A 17 g motor sits in the open neck of a plastic gearbox, and your part keeps it there through parcel drops and crashes. It must go on by hand and come off again for repair.

Datum: the catch faces of two hooks, one on each flat side of the neck, distances measured toward the motor's tail. The neck is 17.4 mm thick over the hooked sides and ends at 6.5 mm. Each hook is 4 mm wide, rises 2.2 mm, reaches from 0 to 2.5 mm, and has a 1.2 mm lip pointing away from the tail with 1.1 mm of room beneath it.

The motor is 15 mm thick between its flat sides, and its edges at the tail are rounded to 1.2 mm. Its end face is at 20.3 mm. A bearing boss of 7 mm diameter stands 2 mm out of its centre. Two solder tabs rise from one flat side near the end, with 11.6 mm between them, and must stay clear. Make it for 80,000 gearboxes a year.

I make a U-shaped band in TPU, which stretches over the hooks by hand and needs no tool or screw.

The band is 1 mm thick, to slide under the lips with 0.1 mm to spare, and 11 mm wide, which passes between the solder tabs with 0.3 mm on each side. A window near each end drops over a hook. The 3 mm bar beyond the window lies under the lip and pulls on the catch face.

Inside, the band measures 18.8 mm from catch to end, 1.5 mm less than the 20.3 mm to the motor's end face. Only 0.5 mm less wouldn't stretch it: the motor is only 15 mm thick, so the band's corners, moulded for 17.4 mm, fold inward. Along its middle line, half the band would be 28.4 mm long and the way round the motor is only 28.1 mm, so the motor could shift by about 0.3 mm before the band pulled tight.

With 18.8 mm inside, half the band is 27.4 mm long, 0.7 mm less than the way round. It is always stretched by about 2.5 % and presses the motor into its seat, which also takes up tolerances.

A 7.2 mm hole lets the bearing boss through, so the band lies flat on the end face and stays centred. The bends and the free ends are rounded. It is injection moulded, with a slide that forms the inside of the U.

The model, in CadQuery:

```python
"""Motor strap. x runs toward the motor's tail, with the hooks' catch faces at x = 31.5; z = 0 is the middle of the neck's thickness."""

import cadquery as cq

CASE_END = 26.8
NECK_W = 17.4
HOOK_X = 31.5
HOOK_L = 2.5
HOOK_W = 4
STRAP_W, STRAP_T, STRAP_BAR, STRAP_BEND, STRAP_STRETCH = 11, 1, 3, 2, 1.5
MOTOR_L = 25
MOTOR_TAIL_D = 7
STRAP_END = CASE_END + MOTOR_L - STRAP_STRETCH  # moulded short, so that it pulls the motor into its seat although its corners fold inward
RUN = 0.2


def bent_block(x0, x1, height, bend):
    return (
        cq.Workplane("XY", origin=(x0, 0, 0))
        .box(x1 - x0, STRAP_W, height, centered=(False, True, True))
        .edges("|Y and >X")
        .fillet(bend)
    )


start, end = HOOK_X - STRAP_BAR, STRAP_END

hook_slots = (
    cq.Workplane("XY")
    .moveTo(HOOK_X + (HOOK_L + 1.5) / 2, 0)
    .rect(HOOK_L + 1.5, HOOK_W + 2 * RUN)
    .extrude(NECK_W, both=True)
)
tail_hole = (
    cq.Workplane("YZ", origin=(end - 1, 0, 0))
    .circle((MOTOR_TAIL_D + RUN) / 2)
    .extrude(STRAP_T + 2)
)

strap = (
    bent_block(start, end + STRAP_T, NECK_W + 2 * STRAP_T, STRAP_BEND + STRAP_T)
    .cut(bent_block(start, end, NECK_W, STRAP_BEND))
    .edges("|Z and <X")
    .fillet(STRAP_BEND)
    .cut(hook_slots)
    .cut(tail_hole)
)

result = strap
```
